Between a robot's servo motor and its gearbox goes a part that centres one on the other and draws off the motor's heat. Positions are from the shaft's axis, with y downward.

- Motor: flange 80 mm square and 8 mm thick, pilot 70 mm across and 3 mm high, four M6 × 25 screws on a 90 mm circle, 19 mm shaft.
- Gearbox: recess 70 mm across and 4 mm deep, M6 threads on the same circle. They need at least 8 mm of screw.
- Heat: 80 W, to be led to a soft pad on a housing rim 136 mm square, whose opening is 120 mm square.
- A plastic cover over the motor is held by four M4 screws at ±58, ±58. They reach 7 mm in.
- An 8 mm cable passes at (0, -51), a 6 mm cable at (-47, -35).
- 300 a year.

The job is part adapter, part heat spreader, so the material is aluminium: 6061, milled from plate. The outline is the rim's 136 mm square, to use all of the pad.

Thickness is a compromise. At 8 mm the motor screws still reach 25 - 8 - 8 = 9 mm into the gearbox, and the cover's screws stay within the plate. Heat flows from the motor's flange to the rim with a drop of roughly 80 × ln(64/42) / (2π × 167 × 0.008) = 4 K, so a thicker plate would gain little.

A spigot, 69.98 mm across and 3 mm high, enters the gearbox's recess. On the other face a recess of 70 H7, 4 mm deep, takes the motor's pilot. Shaft alignment depends on these two, so the 50 mm bore made in the first set-up is the datum for the recess in the second. Two 14 mm windows let the cables through with room to spare.

CAD program (build123d, mm):

```python
"""Motor plate. The servo's heat sink: it leads the 80 W of motor and brake through the pad into housing and base plate, which lose them at 0.6 K/W."""

from math import cos, radians, sin
from build123d import *

HOUSING = 136
HOUSING_CORNER = 10
GLAND_Y = -35
MOTOR_PILOT = 70
MOTOR_CIRCLE = 90
MOTOR_PLATE, MOTOR_PLATE_BORE, MOTOR_SPIGOT, MOTOR_RECESS, MOTOR_WINDOW = 8, 50, 3, 4, 14
MOTOR_WINDOWS = [(0, -51), (-47, GLAND_Y)]  # for the power and the encoder cable
COVER_SCREW_AT = 58
CLEAR = {3: 3.4, 4: 4.5, 5: 5.5, 6: 6.6, 8: 9}
LEAD_IN = 0.5
UP, DOWN = (Align.CENTER, Align.CENTER, Align.MIN), (Align.CENTER, Align.CENTER, Align.MAX)


def polar(radius, angle):
    return radius * cos(radians(angle)), radius * sin(radians(angle))


def circle_of(diameter, angles):
    return [polar(diameter / 2, a) for a in angles]


def facing(origin, way):
    """A place whose z points along way."""
    return Location(Plane(origin, z_dir=way))


def bore(diameter, depth):
    Cylinder(diameter / 2, depth, align=DOWN, mode=Mode.SUBTRACT)


def lead_in(diameter, size=LEAD_IN):
    Cone(diameter / 2 - size, diameter / 2 + size, 2 * size, align=DOWN, mode=Mode.SUBTRACT)


COVER_SCREWS = [(x * COVER_SCREW_AT, y * COVER_SCREW_AT) for x in (-1, 1) for y in (-1, 1)]
MOTOR_HOLES = circle_of(MOTOR_CIRCLE, range(45, 360, 90))


def back_outline(inset=0):
    with BuildSketch() as flat:
        RectangleRounded(HOUSING - 2 * inset, HOUSING - 2 * inset, HOUSING_CORNER)
    return flat.face()


MOTOR_SPIGOT_FIT = MOTOR_PILOT - 0.02

with BuildPart() as plate:
    extrude(back_outline(), MOTOR_PLATE)
    Cylinder(MOTOR_SPIGOT_FIT / 2, MOTOR_PLATE + MOTOR_SPIGOT, align=UP)
    chamfer(plate.edges().group_by(Axis.Z)[-1], LEAD_IN)
    with Locations(facing((0, 0, 0), (0, 0, -1))):
        bore(MOTOR_PILOT, MOTOR_RECESS)  # H7
        lead_in(MOTOR_PILOT)
        bore(MOTOR_PLATE_BORE, MOTOR_PLATE + MOTOR_SPIGOT)
    for size, places in ((CLEAR[6], MOTOR_HOLES), (4, COVER_SCREWS), (MOTOR_WINDOW, MOTOR_WINDOWS)):
        with Locations(Pos(0, 0, MOTOR_PLATE)), Locations(*places):
            bore(size, MOTOR_PLATE)

result = plate.part
```
